In a motor's holding brake this disc is squeezed between a steel armature and a fixed plate by 136 N, and must hold the shaft with 1.3 N m. It turns with a hub 20 mm square, with 2 mm corner radii, and slides along it; rocking should stay near 0.3° each way. From the disc's front face the hub runs from 0.7 to 7.7 mm. With the brake lifted, armature and plate stand 3.2 mm apart, and 0.2 of that must be free. The plate is 2.8 mm thick with a 32 mm bore. The armature's face is unbroken out to 40.5 mm, and posts leave 41.5 mm free. Brake-warm air up to 120 °C, 4,500 rpm when lifted, 20,000 a year.

Torque comes from radius, so the rubbing ring lies as far out as the armature's unbroken face allows: 34.5 to 40.5 mm, with a mean radius of 18.75 mm. Two faces then need a friction of 1.3 / (2 × 136 × 0.01875) = 0.25. A bakelite-bonded lining specified at 0.35 gives 1.8 N m.

The ring is 3.0 mm thick, which leaves the 0.2 mm gap. Inside it both faces drop by 0.3 mm, so only the ring rubs.

The ring alone would hold the hub over 1.9 mm. A boss of 31 mm passes through the plate's bore and raises that to 4.7 mm, so the disc tilts less and wears the hub less.

The square is 20.08 mm. Its 0.04 mm a side, 8 mm from the axis, allows 0.3° each way. A chamfer leads it onto the hub.

The blank is hot-pressed. The square is then broached and both faces are turned, because these sizes set play and gap.

The model, in OpenSCAD:

```openscad
// Friction disc.

$fn = 192;

LEAD_IN = 0.5; // chamfer at the front mouth of the square
FRICTION_T = 3;
FRICTION_D = 40.5;
FRICTION_IN_D = 34.5;
FRICTION_RECESS = 0.3;
// the boss lengthens the disc's hold on the hub
FRICTION_BOSS_D = 31;
FRICTION_BOSS_H = 2.5;
FRICTION_CORNER_R = 1.5;
HUB_AF = 20;
HUB_PLAY = 0.08;

eps = 0.01;

rim = FRICTION_D / 2;
inner = FRICTION_IN_D / 2;
low = FRICTION_RECESS;
high = FRICTION_T - FRICTION_RECESS;
boss = FRICTION_BOSS_D / 2;
top = FRICTION_T + FRICTION_BOSS_H;
hole = HUB_AF + HUB_PLAY;

boss_taper = 0.1;
boss_fillet = 0.5;
boss_angle = atan(boss_taper / (top - high));
fillet_x = boss + boss_fillet / tan((90 + boss_angle) / 2);
fillet_steps = 24;

// A square with rounded corners, whose sides move from r1 to r2 off the corner centres.
module rounded_square(h, r1, r2) {
    c = hole / 2 - FRICTION_CORNER_R;
    hull()
        for (x = [-c, c], y = [-c, c])
            translate([x, y, 0])
                cylinder(h = h, r1 = r1, r2 = r2);
}

// Outline through (radius, z)
module half_section() {
    polygon(concat(
        [
            [0, low], [inner - low, low], [inner, 0], [rim, 0],
            [rim - 0.06, FRICTION_T], [inner, FRICTION_T], [inner - low, high]
        ],
        // fillet at the foot of the boss
        [
            for (i = [0 : fillet_steps])
                let (a = 270 - i * (90 - boss_angle) / fillet_steps)
                    [fillet_x + boss_fillet * cos(a), high + boss_fillet + boss_fillet * sin(a)]
        ],
        [[boss - boss_taper, top], [0, top]]
    ));
}

difference() {
    rotate_extrude()
        half_section();

    // square for the hub
    translate([0, 0, -eps])
        rounded_square(top + 2 * eps, FRICTION_CORNER_R, FRICTION_CORNER_R);

    // lead-in
    translate([0, 0, low - eps])
        rounded_square(LEAD_IN + eps, FRICTION_CORNER_R + LEAD_IN + eps, FRICTION_CORNER_R);
}
```
